- Spaces a drone motor's rotating bell from its upper bearing.
- Shaft through it: 12.01 mm.
- Below: a 12 × 24 × 6 ball bearing, whose inner ring is 15.8 mm outside. Only that ring may be touched.
- Round it: a fixed lip with a 21 mm bore, which rises 1.5 mm above the bearing's face. The bell's flat underside has to pass over this lip with at least 1 mm to spare.
- It turns with the shaft at up to 3,900 rpm, clamped between inner ring and bell by one M5 screw; allow 3 kN.
- Moist cooling air reaches it.
- Quantity: four per drone, 400 a year.

The lip takes 1.5 mm of the height, and I want as much again as running clearance, so the ring is 3 mm thick.

Its outside is 15 mm. That stays on the 15.8 mm inner ring and can't drag on the seal or the outer ring. The 12.1 mm bore slips over the shaft with 0.09 mm of play, which keeps the ring nearly central and the imbalance small.

The ring's section is 62 mm², so 3 kN of clamping puts 49 MPa in it. Stainless 303 bears that easily and doesn't rust in moist air. It is turned from bar.

The part in CadQuery (millimetres):

```python
"""Shim."""

import cadquery as cq

BEARING = (12, 24, 6)  # 6901

SHIM_T = 3

result = cq.Workplane("XY").circle(15 / 2).circle((BEARING[0] + 0.1) / 2).extrude(SHIM_T)
```
